A small hydraulic cylinder swings a trolley's sideways wheels down. This part holds the cylinder's fixed end to the chassis floor. The datum is the cylinder's pin axis, with x along the thrust.

- Thrust: 9.8 kN toward -x at the relief pressure, along a line 10 mm inboard of the part's inner face.
- The pin is a 16 mm shoulder screw with an M12 thread. Its shoulder seats on the inner face, and a thin nut goes behind.
- The cylinder's 35 mm barrel begins 20 mm in front of the pin, and reaches 7.5 mm outboard past the plane of the part's inner face.
- The floor to weld to is 141.5 mm below the pin.
- A folded sheet rib is welded to the outer face and closes a box to the chassis wall. It reaches from x +18 to -130, and its top is 24 mm below the pin.
- Nothing may stand more than 25 mm above the pin.
- Damp greenhouse; 300 needed yearly.

The thrust acts 141.5 mm above the floor, so it tries to tip the part backward with 9.8 kN × 0.1415 m = 1.39 kN m. I put the length behind the pin: the foot runs from 18 mm in front to 130 mm behind. Upright in 9.5 mm plate, that 148 mm section sees about 40 MPa in bending, which S235 carries easily.

It is a flat laser-cut profile. The M12 hole is tapped through the plate, so the shoulder screw pulls up against solid metal and the thin nut only locks it.

From the 36 mm wide head the top edge slopes down to 20 mm below the pin at the back. That leaves 4 mm above the rib there as a ledge for its weld. The head's corners are rounded to 14 mm. The rib's box takes the twist from the offset thrust, so the plate needs no flange of its own.

The part in OpenSCAD (millimetres):

```openscad
// Ram anchor.
// Stands on the chassis floor and takes the cylinder's thrust. Drawn lying flat: y is up, and the inner face is on z = 0.

$fn = 96;

SHEET = 3.04;
LUG_T = 9.53;
SKIRT_Z = 60;
FLOOR_Z = SKIRT_Z + SHEET;
SWING_Z = 105;
SWING = 60;
LEVER = 115;
LEVER_TIP = 18;
LEVER_TOP = SWING_Z + LEVER * cos(SWING / 2);
ANCHOR_L = 130;    // behind the cylinder's pin
ANCHOR_NECK = 24;  // from the pin down to the rib
CORNER_R = 14;

module outline() {
    drop = LEVER_TOP - FLOOR_Z;
    neck_y = 4 - ANCHOR_NECK;
    slope = atan2(LEVER_TIP - neck_y, ANCHOR_L - LEVER_TIP);

    difference() {
        hull() {
            polygon([
                [LEVER_TIP, -drop],
                [-ANCHOR_L, neck_y],
                [-ANCHOR_L, -drop]
            ]);
            // rounded top corners, the left one running into the sloping back
            for (x = [LEVER_TIP - CORNER_R, -LEVER_TIP + CORNER_R * tan(slope / 2)])
                translate([x, LEVER_TIP - CORNER_R])
                    circle(r = CORNER_R);
        }
        circle(d = 12);  // M12
    }
}

module ram_anchor() {
    linear_extrude(height = LUG_T)
        outline();
}

ram_anchor();
```
